When a spraying drone is folded for the trailer, each arm is swung into a holder on the side of the frame and must stay there over rough tracks.

- Datum: the rail's outer face, at mid-height and at the holder's centre plane. The face is 45 mm high.
- The arm is a 45 mm anodised tube. Its axis crosses the centre plane 117 mm out and 75 mm up, running 6° outward and climbing 10° along the rail.
- The arm arrives from outside, swung by hand.
- Two M5 bolts cross the rail 16 mm below its middle, 8 mm either side of centre.
- The arm weighs about 5 kg. Pulling it out should take no more than 80 N.
- Half of the holders are mounted upside down, for arms that fold downward.
- Sun, spray and mud; 800 a year.

The arm is pushed in and pulled out by hand, so I let the holder snap over it. It must flex every time and not scratch the tube, so I mould it in a stiff TPU of about 64 Shore D. At 800 a year a simple two-part mould is justified.

The shape is a bracket that ends in a C, open outward. The tube crosses at a slope and so needs more height than its own 45 mm; the lips spread by about 7 mm as it enters. I estimate 50 N to pull it out, to be tested. That alone does not keep the arm in over rough tracks: its centre of mass lies about 1.4 times as far from the hinge as the holder does, so a sideways jolt of 1 g pulls here with 5 × 9.81 × 1.4 = 69 N, and the arm comes out at about 0.7 g. Even a grip at the 80 N limit would let go at 1.2 g, so I add two 25 mm webbing straps with buckles, supplied with the drone: before it travels, one is drawn hand-tight round the upper pair of folded arms and one round the lower pair, from side to side of the drone. A jolt that pulls one arm outward then presses its fellow into the holder opposite. The C holds the tube from above and below, so the part works either way up.

The holder is 30 mm wide. Pockets 12.5 mm deep from both sides leave a 5 mm web inside a rim, which keeps the walls even for moulding and the bracket stiff. The foot is 7 mm thick, with two 5.5 mm holes drilled after moulding. Straight walls would stick in the mould, so they and the pockets have 1° of draft each way from the middle plane, about 0.3 mm over the 15 mm. This leaves the back of the foot slightly proud along its middle, and the bolts press it flat on the rail.

The model, in CadQuery:

```python
"""Cradle. Of Shore 64 D: a folded arm spreads its lips by 7 on the way in, and takes about 50 N to pull out."""

import math
import cadquery as cq

CLEARANCE = {3: 3.4, 4: 4.5, 5: 5.5, 6: 6.6, 8: 9}
SIDE_BOLT_Z = 16  # the bolts cross the rail this far below its middle
CRADLE_W = 30
CRADLE_FOOT = 7
CRADLE_BOLTS = (-8, 8)
CRADLE = ((0, -22, 1), (CRADLE_FOOT, -22, 1), (CRADLE_FOOT, -10, 1), (141, 36, 4), (141, 50, 3), (131, 52, 6), (117, 44, 12), (92.8, 53, 19), (92.8, 95, 19),
          (116, 104.5, 12), (131, 94, 3), (134.5, 100, 3), (114, 111, 14), (86, 99, 24), (87, 58, 12), (0, 24, 2))  # outward from the rail's face, up from its middle
CRADLE_POCKET = ((5, -5.5, 3), (136, 39.5, 2), (136, 47.5, 2), (117, 38.5, 16), (90, 54, 3), (5, 20.5, 4))
DRAFT = math.tan(math.radians(1))  # each way from the middle plane, where the mould parts
UP = cq.Vector(0, 0, 1)


def outline(x, points):
    """A wire across the rail at x, through corners (x, y, radius)."""
    spots = [cq.Vector(p[0], p[1]) for p in points]
    path = cq.Workplane("YZ", origin=(x, 0, 0))
    for k, here in enumerate(spots):
        a, b = (spots[k - 1] - here).normalized(), (spots[(k + 1) % len(spots)] - here).normalized()
        r, half = points[k][2], a.getAngle(b) / 2
        start, end = here + a * (r / math.tan(half)), here + b * (r / math.tan(half))
        middle = here + (a + b).normalized() * (r / math.sin(half) - r)
        path = path.lineTo(start.x, start.y) if k else path.moveTo(start.x, start.y)
        path = path.threePointArc((middle.x, middle.y), (end.x, end.y))
    return path.close().val()


def inset(points, by):
    """An anticlockwise outline with its sides moved inward."""
    moved = []
    for k, (x, y, r) in enumerate(points):
        here = cq.Vector(x, y)
        a, b = (here - cq.Vector(*points[k - 1][:2])).normalized(), (cq.Vector(*points[(k + 1) % len(points)][:2]) - here).normalized()
        spot = here + UP.cross(a + b) * (by / (1 + a.dot(b)))
        moved.append((spot.x, spot.y, max(r - math.copysign(1, a.cross(b).z) * by, 1)))
    return tuple(moved)


def lofted(*levels):
    """Straight flanks between outlines, each given with its place along the rail."""
    return cq.Workplane(obj=cq.Solid.makeLoft([outline(x, points) for x, points in levels], True))


cradle = lofted(*((x, inset(CRADLE, abs(x) * DRAFT)) for x in (-CRADLE_W / 2, 0, CRADLE_W / 2)))
for ends in ((-CRADLE_W, -2.5), (2.5, CRADLE_W)):  # the pockets narrow toward the web
    cradle = cradle.cut(lofted(*((x, inset(CRADLE_POCKET, (CRADLE_W / 2 - abs(x)) * DRAFT)) for x in ends)))

bolts = (
    cq.Workplane("XZ")
    .pushPoints([(x, -SIDE_BOLT_Z) for x in CRADLE_BOLTS])
    .circle(CLEARANCE[5] / 2)
    .extrude(-CRADLE_FOOT)
)
cradle = cradle.cut(bolts)

result = cradle
```
